The forearm of a kitchen robot links a roll joint to a wrist that sits off to one side. Wires run inside it.

Datum: upper seam plane, on the roll axis, Z along the forearm.

- Upper end: a steel rim, 81.96 mm across, enters and seats at Z 14.5. Twelve radial M5 threads lie at Z 8, 30° apart from +X, and a 4 mm pin at Z 5.5 and 165°, anticlockwise seen from the upper joint. A circuit board 73.8 mm across lies just behind the rim. A flush band, 92 outside and 0.8 thick, covers the screws; its own M2.5 screw sits at Z 7.5 and 75°. An O-ring of 1.5 mm cord lies in the socket's corner, against the rim's chamfer. The joint's housing, 92 mm across, ends at Z 0 and must turn clear of the forearm.
- Lower end: seam plane at Z 424, axis parallel but 132 mm toward +X. The socket there has an 82 mm bore, a floor 14.5 mm further on, twelve M5 screws 8 mm further on and an open slot, 8 mm deep, for a 4 mm pin, at the same angles. An O-ring of 1.5 mm cord lies in its corner. The screws are set in threadlocker, which keeps oil out of their through threads.
- Bending up to 217 Nm, twist up to 57 Nm.
- Oil spray; 300 a year; light, as it hangs at the end of a long arm.

The 132 mm sideways step rules out a straight tube, and a bent one would still need both ends added. I cast the forearm hollow in A356, in sand on a curved core, and mill only the two ends.

The tube leaves the upper joint straight, leans over by up to 29° and comes back parallel. It narrows from 92 mm to about 72, with a 4 mm wall that thins to about 3.3 mm some 70 mm above the lower seam. In that thin part the full 217 Nm gives 217,000 / 12,200 mm³ = 18 MPa, low for this alloy, and the bore of about 64 mm leaves ample room for wires.

The upper end is a socket bored to 82 mm, which fits the steel rim closely. It has countersunk holes and an open slot for the pin. Behind its seat the opening is milled to 75 mm, which clears the board by 0.6 mm all round. The lower end is an 81.9 mm spigot with a 64 mm bore, which leaves 9 mm of wall for the M5 threads, and a chamfer for the O-ring.

CAD program (build123d, mm):

```python
"""Forearm. The origin is the brief's datum, but Z points back at the upper joint: the brief's Z 14.5 is -14.5 here.

The size tables also describe the drives inside the joints, which the forearm doesn't use.
"""

from dataclasses import dataclass
from functools import cache
from math import cos, hypot, radians, sin, sqrt, tan
from build123d import *

FOREARM = 559
PRESS = 0.02
LEAD_IN = 0.5
PITCH = {2.5: 0.45, 3: 0.5, 4: 0.7, 5: 0.8, 6: 1, 8: 1.25}
CLEAR = {2.5: 2.9, 3: 3.4, 4: 4.5, 5: 5.5, 6: 6.6, 8: 9}
DRILL_POINT, JIG_POINT = 140, 118
WALL = 4
SEAM_TILT = 15
SEAM_GAP = 0.5
BAND_T = 0.8
SOCKET_WALL, SOCKET_LEDGE, RADIAL_THREAD, LINK_FIT = 5, 3.5, 11, 0.1
RELIEF, CORE_STOCK = 5, 1.5  # behind a socket's ledge the opening is cored small, and milled that deep round the sensor board
CLOCK_PIN, CLOCK_PIN_LENGTH, CLOCK_Z, CLOCK_SLOT = 4, 8, -5.5, (4.1, 7.5)  # a spigot's pin slides into an open slot of its socket
CORD_CHAMFER = 2.1
POST_SHIM = 1
TUBE_SEAL_W = 3
BALL_W = 7
END_TURN = 5.5
PILOT = 3
BEARING_LIP = 5
SHIM = 0.2
RACE_RING = 2.5
RACE_BORE = 19
RACE_DOWELS = 38
CLAMP_GAP = 0.3
CLAMP_PILOT = 1
SENSOR_RIM = 8
GAUGE = (3, 3, 0.2)
BRIDGE_T = 1.5
CARRIER_T = 4
BOARD_T = 1.6
READER_SPACER = 9
BOARD_SPACER = 18
CAP_POSTS = ((15, 24), (-19, 31), (-19, -31), (15, -24))  # small size; the others spread them
BOARD_SIDE = 35.5
DRIVE_PLUGS = {"shaft": (25, -10.5), "link": (25, 10.5), "motor": (-5, 30), "brake": (5.5, -31), "reader": (-6, -32.5),
               "shaft data": (17, -10.5), "link data": (17, 4), "winding": (-25, -21), "keys": (-32, 0)}  # J1 to J9
EDGE_PLUG = 14.5


@dataclass(frozen=True)
class Size:
    """One size of joint drive. Z runs from the turning seam toward the cap, X toward the housing's neck."""
    name: str
    mouth: float  # across the turning seam
    seam: float  # across the cap seam
    band: float  # width of the seam band
    spread: float  # of posts and board, against the small size
    count: int  # screws in a ring
    screw: float  # of the fixed rings
    hub_screw: float
    cup_screw: float
    radial_screw: tuple  # thread, length
    radials: tuple  # count, angle of the first
    rim_fit: float  # play of the sensor's rim in its socket; the small size's is H7/g6
    flange: tuple  # diameter, thickness, screw circle
    seat: tuple  # heights at which the flange screws' heads bear, and the drive on its housing
    bearing: tuple  # bore, race, outside, width, inner and outer screw circles
    seal: float  # the sensor's neck, on which the lip seal runs
    beam: float  # width of the sensor's four beams
    corner: float  # radius at their roots
    tie_height: float  # of the harness's tie above the drive board
    hub_t: float
    gear: tuple  # size, ratio, pitch diameter, length
    ring: tuple  # rigid ring: diameter, width, screw circle
    cup: tuple  # boss of the flexible cup: diameter, thickness, screw circle
    nest: float  # how far the motor's front bearing reaches into the wave generator
    cam_seat: float  # length of the wave generator's press fit
    motor: tuple  # stator diameter, stator bore, rotor bore, stack
    brake: tuple  # diameter, height
    lengths: tuple  # of the flange, bearing, sensor, cup, motor and brake screws
    dowels: tuple  # lengths: through the roller bearing, and into the rigid ring
    ports: str  # the bus ports on the shaft plug and on the link plug; A, the way in, faces the base

    spigot = property(lambda s: s.mouth - 2 * SOCKET_WALL)
    case = property(lambda s: s.bearing[2] + 2 * (s.screw - 1))
    # A thin roller bearing has no holes: its rings are clamped, which puts its rollers on a wider circle.
    thin = property(lambda s: s.bearing[4] < s.bearing[0])
    pilot = property(lambda s: RACE_BORE if s.thin else s.bearing[0])
    face_z = property(lambda s: -SEAM_GAP - s.band)
    band_z = property(lambda s: -SEAM_GAP - s.band / 2)
    radial_z = property(lambda s: s.face_z + s.radial_screw[0] + 1.5)
    opening = property(lambda s: s.spigot - 2 * SOCKET_LEDGE)
    cored = property(lambda s: s.opening - 2 * CORE_STOCK)
    head_z = property(lambda s: s.screw + 0.5)
    bearing_z = property(lambda s: s.flange[1])
    seat_z = property(lambda s: s.seat[1])
    race_z = property(lambda s: s.bearing_z + RACE_RING * s.thin)
    collar_z = property(lambda s: s.race_z - CLAMP_PILOT)
    hub_z = property(lambda s: s.race_z + s.bearing[3])
    race_ring_z = property(lambda s: s.hub_z - BEARING_LIP - CLAMP_GAP)
    tube_z = property(lambda s: s.hub_z - PILOT)
    cup_z = property(lambda s: s.hub_z + s.hub_t)
    sensor_screw_z = property(lambda s: s.cup_z - SHIM - s.lengths[2] - 0.6)
    dowel_out = property(lambda s: (s.dowels[0] - s.bearing[3]) / 2)
    motor_z = property(lambda s: s.cup_z + s.gear[3])
    ring_z = property(lambda s: s.motor_z - s.ring[1])
    ring_thread = property(lambda s: max(2 * s.screw + 2, s.lengths[4] - (s.brake_z + 1 - s.ring_z) + 1.5 * PITCH[s.screw]))
    boss_z = property(lambda s: s.motor_z - 1 - s.nest)
    cam_z = property(lambda s: s.boss_z - 5.5)
    shaft_z = property(lambda s: s.boss_z - 0.5 - s.cam_seat)
    nose_z = property(lambda s: s.shaft_z - 0.3 - TUBE_SEAL_W)
    stack_z = property(lambda s: s.boss_z + 2 + BALL_W + 1 + END_TURN)
    stack_end = property(lambda s: s.stack_z + s.motor[3])
    plate_z = property(lambda s: s.stack_end + END_TURN + 2.5)
    brake_z = property(lambda s: s.plate_z + 3.5)
    carrier_z = property(lambda s: s.brake_z + s.brake[1])
    reader_z = property(lambda s: s.carrier_z + CARRIER_T + READER_SPACER)
    board_z = property(lambda s: s.carrier_z + CARRIER_T + BOARD_SPACER)
    tube_end = property(lambda s: s.board_z + 4)
    post_z = property(lambda s: s.board_z + BOARD_T + BRIDGE_T + POST_SHIM)
    window_r = property(lambda s: s.seal / 2 + 2.5)
    gauge_r = property(lambda s: sqrt((s.window_r + s.corner) ** 2 - (s.beam / 2 + s.corner) ** 2) + GAUGE[0] / 2 + 0.1)
    recess_r = property(lambda s: s.spigot / 2 - SENSOR_RIM - 1.5)
    sensor_board_r = property(lambda s: s.opening / 2 - 0.6)
    tie_x = property(lambda s: s.window_r + 5)
    posts = property(lambda s: [(round(x * s.spread), round(y * s.spread)) for x, y in CAP_POSTS])
    plugs = property(lambda s: {name: (x * s.spread, BOARD_SIDE * s.spread - EDGE_PLUG if name == "motor" and s is not SMALL else y * s.spread) for name, (x, y) in DRIVE_PLUGS.items()})
    # Screw rings: the motor's leave a gap at 90 degrees for its leads, and neighbouring rings are staggered.
    flange_holes = property(lambda s: circle_of(s.flange[2], s.count, 90 + 180 / s.count))
    outer_holes = property(lambda s: circle_of(s.bearing[5], s.count, 90))
    inner_holes = property(lambda s: circle_of(s.bearing[4], s.count, 0))
    cup_holes = property(lambda s: circle_of(s.cup[2], s.count, 180 / s.count))
    motor_holes = property(lambda s: circle_of(s.ring[2], s.count, 90 + 180 / s.count))
    lead_angles = property(lambda s: [90, 270 - 360 / s.count])
    # Class 12.9 screws and diamond shims carry the output's torque; a pilot centres each drilled ring, and one hardened diamond pin clocks it.
    outer_dowels = property(lambda s: circle_of(s.bearing[5], 0 if s.thin else 1, 90 - 90 / s.count))
    inner_dowels = property(lambda s: circle_of(RACE_DOWELS if s.thin else s.bearing[4], 2 if s.thin else 1, 180 / s.count))
    sensor_dowels = property(lambda s: [] if s.thin else s.inner_dowels)
    ring_dowels = property(lambda s: circle_of(s.ring[2], 1, 90 + 90 / s.count))
    brake_holes = property(lambda s: circle_of(s.brake[0] - 7, 3, 30))
    sensor_board_holes = property(lambda s: circle_of(2 * s.sensor_board_r - 6, 4, 45))
    radial_angles = property(lambda s: [s.radials[1] + k * 360 / s.radials[0] for k in range(s.radials[0])])
    pin_angle = property(lambda s: 180 + s.radials[1] - 180 / s.radials[0])


MEDIUM = Size("Medium", mouth=128, seam=142, band=12, spread=1.25, count=8, screw=4, hub_screw=5, cup_screw=5, radial_screw=(4, 10), radials=(16, 11.25), rim_fit=LINK_FIT,
              flange=(120, 8.5, 111), seat=(8, 12), bearing=(35, 66, 95, 15, 45, 83), seal=55, beam=9, corner=3.5, tie_height=13,
              hub_t=6, gear=(25, 120, 64, 34), ring=(98, 10, 91), cup=(38, 3, 27), nest=6, cam_seat=10,
              motor=(84, 58, 30, 18), brake=(68, 13.5), lengths=(12, 25, 35, 12, 60, 22), dowels=(26, 12), ports="BA")
SMALL = Size("Small", mouth=92, seam=107, band=14, spread=1, count=6, screw=3, hub_screw=5, cup_screw=4, radial_screw=(5, 12), radials=(12, 0), rim_fit=0.04,
             flange=(87, 7, 81), seat=(8.5, 14), bearing=(45, 56.5, 70, 10, 27, 78), seal=35, beam=2.5, corner=3, tie_height=14,
             hub_t=5, gear=(20, 100, 51, 18), ring=(70, 8, 62), cup=(34, 3.5, 25), nest=0, cam_seat=5,
             motor=(55, 35, 26, 14), brake=(54, 13.5), lengths=(12, 10, 30, 8, 55, 22), dowels=(8, 8), ports="BA")


@dataclass(frozen=True)
class Housing:
    """A barrel for a drive, with a neck whose socket takes the next link."""
    name: str
    size: Size
    seam_z: float
    neck: Size
    neck_z: float
    reach: float  # from the barrel's axis to the seam at the neck's end
    clip: float  # angle of the band's screw

    socket = property(lambda h: Location(Plane((h.reach, 0, h.neck_z), x_dir=(0, 0, 1), z_dir=(1, 0, 0))))
    rim = property(lambda h: Pos(0, 0, h.seam_z) * Rot(0, -SEAM_TILT, 0))
    ledge_z = property(lambda h: h.size.seat_z + 3 * h.size.screw + 2)


ROLL_HOUSING = Housing("Roll housing", SMALL, 123, MEDIUM, 67, 84, 0)
WRIST_HOUSING = Housing("Wrist housing", SMALL, 100, SMALL, 64, 68, 45)
FORE_LENGTH = FOREARM - ROLL_HOUSING.neck_z - WRIST_HOUSING.reach
FORE_SIDE = WRIST_HOUSING.reach + WRIST_HOUSING.neck_z
FORE_ROWS = ((-SMALL.face_z, 0, 46, 0), (55, 0, 43.5, 3), (105, 12, 41.5, 20), (160, 38, 40.5, 28), (215, 69, 39.5, 29),
             (270, 100, 37.5, 27), (325, 124, 36, 17), (376, FORE_SIDE, 38.5, 3), (FORE_LENGTH, FORE_SIDE, 46, 0))  # along, aside, radius, lean
FORE_CLIP = 75


def circle_of(d, count, start):
    """Points on a screw circle."""
    return [(d / 2 * cos(a), d / 2 * sin(a)) for a in (radians(start + 360 * k / count) for k in range(count))]


def chamfered(outline):
    """The (diameter, z) corners of a turned outline; a third number chamfers that corner."""
    points = []
    for k, (d, z, *cut) in enumerate(outline):
        if not cut:
            points.append((d, z))
            continue
        for d2, z2, *_ in (outline[k - 1], outline[(k + 1) % len(outline)]):
            share = cut[0] / hypot((d2 - d) / 2, z2 - z)
            points.append((d + (d2 - d) * share, z + (z2 - z) * share))
    return points


def half_section(outline):
    """The sketch of a turned outline, to be revolved about Z."""
    return Face(Wire.make_polygon([(d / 2, 0, z) for d, z in chamfered(outline)]))


def disc(place, radius):
    return place * Face(Wire.make_circle(radius))


def point_length(d, point=DRILL_POINT):
    return d / 2 / tan(radians(point / 2))


@cache
def drilled(d, depth, point=DRILL_POINT):
    """A drilled hole that goes down from the origin."""
    return Solid.revolve(half_section([(0, 0), (d, 0), (d, -depth), (0, -depth - point_length(d, point))]), 360, Axis.Z)


@cache
def tapped(d, depth):
    """A tapped hole that goes down from the origin, drilled two pitches past its thread."""
    core, end = d - PITCH[d], depth + 2 * PITCH[d]
    outline = [(0, 0.5), (d, 0.5), (d, -depth), (core, -depth), (core, -end), (0, -end - point_length(core))]
    return Solid.revolve(half_section(outline), 360, Axis.Z)


@cache
def countersunk(d, depth):
    """A clearance hole for an ISO 10642 head that lies flush with the origin."""
    head = 2.24 * d
    outline = [(0, 0.5), (head + 1, 0.5), (CLEAR[d], (CLEAR[d] - head) / 2), (CLEAR[d], -depth), (0, -depth)]
    return Solid.revolve(half_section(outline), 360, Axis.Z)


def radial(d, z, angles):
    """Places round a diameter, with their Z pointing outward."""
    return [Rot(0, 0, a) * Pos(d / 2, 0, z) * Rot(0, 90, 0) for a in angles]


def seat_d(s):
    """The seat under a seam band."""
    return s.mouth - 2 * BAND_T


def socket_screws(s):
    return radial(seat_d(s) - 0.6, s.radial_z, s.radial_angles)


def socket_cuts(s, clip):
    """What is cut for a socket: its bore with the relief behind it, the radial screw holes, the clocking pin's slot and the band screw's thread."""
    bore = [(0, s.face_z - RELIEF), (s.opening, s.face_z - RELIEF), (s.opening, s.face_z), (s.spigot, s.face_z), (s.spigot, -SEAM_GAP - LEAD_IN),
            (s.spigot + 2 * (LEAD_IN + SEAM_GAP), 0), (0, 0)]
    slot = Solid.make_box(SOCKET_WALL + 1, *CLOCK_SLOT, Plane((s.spigot / 2 - 1, -CLOCK_SLOT[0] / 2, -SEAM_GAP - CLOCK_SLOT[1])))
    return [Solid.revolve(half_section(bore), 360, Axis.Z),
            *[place * countersunk(s.radial_screw[0], SOCKET_WALL) for place in socket_screws(s)],
            Rot(0, 0, s.pin_angle) * slot,
            radial(seat_d(s), s.band_z, [clip])[0] * tapped(2.5, SOCKET_WALL)]


def spigot_cuts(s):
    """The radial threads and the clocking pin's hole in a spigot."""
    return [*[place * tapped(s.radial_screw[0], RADIAL_THREAD) for place in radial(s.spigot, s.radial_z, s.radial_angles)],
            radial(seat_d(s), CLOCK_Z, [s.pin_angle])[0] * drilled(CLOCK_PIN - PRESS, CLOCK_PIN_LENGTH + 1, JIG_POINT)]


def spigot_section(s):
    """The spigot at the end of a cast link."""
    return half_section([(0, s.face_z), (s.spigot - LINK_FIT, s.face_z, CORD_CHAMFER), (s.spigot - LINK_FIT, 0), (0, 0)])


def spigot_bore(s):
    return s.spigot - 2 * (s.radial_screw[1] - 3)


FORE_STATIONS = [Pos(aside, 0, -along) * Rot(0, -lean, 0) for along, aside, _, lean in FORE_ROWS]
FORE_END = FORE_STATIONS[-1]


def fore_sections(inside=False):
    radii = [r for _, _, r, _ in FORE_ROWS]
    if inside:
        radii = [SMALL.cored / 2, *[r - WALL for r in radii[1:-1]], spigot_bore(SMALL) / 2]
    return [disc(place, r) for place, r in zip(FORE_STATIONS, radii)]


with BuildPart() as arm:
    loft(fore_sections())
    extrude(disc(Pos(0, 0, SMALL.face_z), seat_d(SMALL) / 2), SMALL.band)
    revolve(FORE_END * spigot_section(SMALL), Axis(FORE_END))
    loft(fore_sections(inside=True), mode=Mode.SUBTRACT)
    extrude(disc(FORE_END, spigot_bore(SMALL) / 2), SMALL.face_z, mode=Mode.SUBTRACT)
    add(socket_cuts(SMALL, FORE_CLIP), mode=Mode.SUBTRACT)
    with Locations(FORE_END):
        add(spigot_cuts(SMALL), mode=Mode.SUBTRACT)

result = arm.part
```
